The core of a magnet rotor is stacked from sheets on a shaft. Datum: the shaft's axis, angles from its key.
- Stack length 72 mm. Shaft 24.98 mm across; key 8 mm wide, its top at radius 15.5.
- Six poles in two rows, each row half of the stack. Magnets are arcs of 54° with an inner radius of 30 mm, glued on. The front row is centred 5° past the key and every 60°, the rear row 5° before it. The core must place them.
- Three M4 tie screws on a 42 mm circle at 0, 120 and 240°.
- The field in the core is steady. Gap field is 0.31 T. Peak torque is 12 N m, at up to 4,000 rpm.
- Low inertia is welcome.
- 72,000 sheets a year.

A steady field induces almost no eddy currents, so thin electrical steel would be wasted. Plain DC01, 3 mm thick, gives 24 sheets a stack and is stamped in a progressive die.

Six ribs on the rim, 3 mm wide and 1.2 mm high, place the magnets. The arcs leave 6° between them, 3.1 mm at radius 30, so a rib just fits. The ribs stand 5° off symmetry with the key. Turned over, the same sheet has them 5° off the other way, so one die makes both rows. The tie holes, at 0, 120 and 240°, match either way up.

Between the ribs the bed is round at radius 29.95 mm, which leaves 0.05 mm for glue.

Three 9 mm holes between the tie holes take out weight. Inside and outside them the ring still has 8.4 mm of steel in all, enough for half a pole's flux at about 0.65 T. The bore is 25.04 mm, to slide along the shaft with retaining compound.

The part in CadQuery (millimetres):

```python
"""Rotor lamination."""

from math import atan2, cos, degrees, hypot, radians, sin
import cadquery as cq


def polar(radius, angle):
    return radius * cos(radians(angle)), radius * sin(radians(angle))


def spaced(count, first=0):
    return [first + 360 * k / count for k in range(count)]


def circle_of(diameter, angles):
    return [polar(diameter / 2, angle) for angle in angles]


CLEARANCE = {2.5: 2.9, 3: 3.4, 4: 4.5, 6: 6.6, 10: 11}
STACK_Z, STACK_L = 42, 72
SLOTS, POLES = 18, 6
SLOT_PITCH = 360 / SLOTS
CORE_R = 30
SHEET_BORE = 25.04
KEY_PLAY = 0.06
ROTOR_SHEET_T = 3  # the rotor's field is steady, so thick plain sheets do; they are picked to the stack's length within 0.25
SKEW, RIB_W, RIB_H = SLOT_PITCH / 4, 3, 1.2
TIE_CIRCLE, LIGHTENING_D = 42, 9
TIE_HOLES, LIGHTENING_HOLES = circle_of(TIE_CIRCLE, spaced(3)), circle_of(TIE_CIRCLE, spaced(3, 60))
GLUE_LINE = 0.05
ROTOR_KEY = dict(w=8, h=7, length=70, z=STACK_Z + STACK_L / 2, floor=8.5, roof=15.8)  # DIN 6885 A


def rounded(corners):
    """A polygon; a third number rounds that corner."""
    outline = cq.Wire.makePolygon([cq.Vector(x, y, 0) for x, y, _ in corners], close=True)
    sketch = cq.Sketch().face(outline)
    for x, y, radius in corners:
        sketch = sketch.reset().vertices(cq.selectors.NearestToPointSelector((x, y, 0))).fillet(radius)
    return sketch.reset()


def keyway(key, play=0):
    half = (key["w"] + play) / 2
    return [(0, -half), (key["roof"], -half), (key["roof"], half), (0, half)]


def rotor_rim():
    """A round bed for each magnet, and a rib between each two."""
    r, half, run_out = CORE_R - GLUE_LINE, RIB_W / 2, 4
    root = (r - half * sin(radians(run_out))) / cos(radians(run_out))
    bed = polar(r / cos(radians(180 / POLES - run_out)), 180 / POLES)
    pole = [(root, -half, 0.3), (r + RIB_H, -half, 0.5), (r + RIB_H, half, 0.5), (root, half, 0.3), (*bed, r)]
    return [(*polar(hypot(x, y), degrees(atan2(y, x)) + angle), radius) for angle in spaced(POLES, 180 / POLES + SKEW) for x, y, radius in pole]


sheet = (
    cq.Workplane("XY")
    .placeSketch(rounded(rotor_rim()))
    .extrude(ROTOR_SHEET_T)
    .pushPoints([(0, 0)])
    .circle(SHEET_BORE / 2)
    .cutThruAll()
    .polyline(keyway(ROTOR_KEY, KEY_PLAY))
    .close()
    .cutThruAll()
    .pushPoints(TIE_HOLES)
    .circle(CLEARANCE[4] / 2)
    .cutThruAll()
    .pushPoints(LIGHTENING_HOLES)
    .circle(LIGHTENING_D / 2)
    .cutThruAll()
)

result = sheet
```
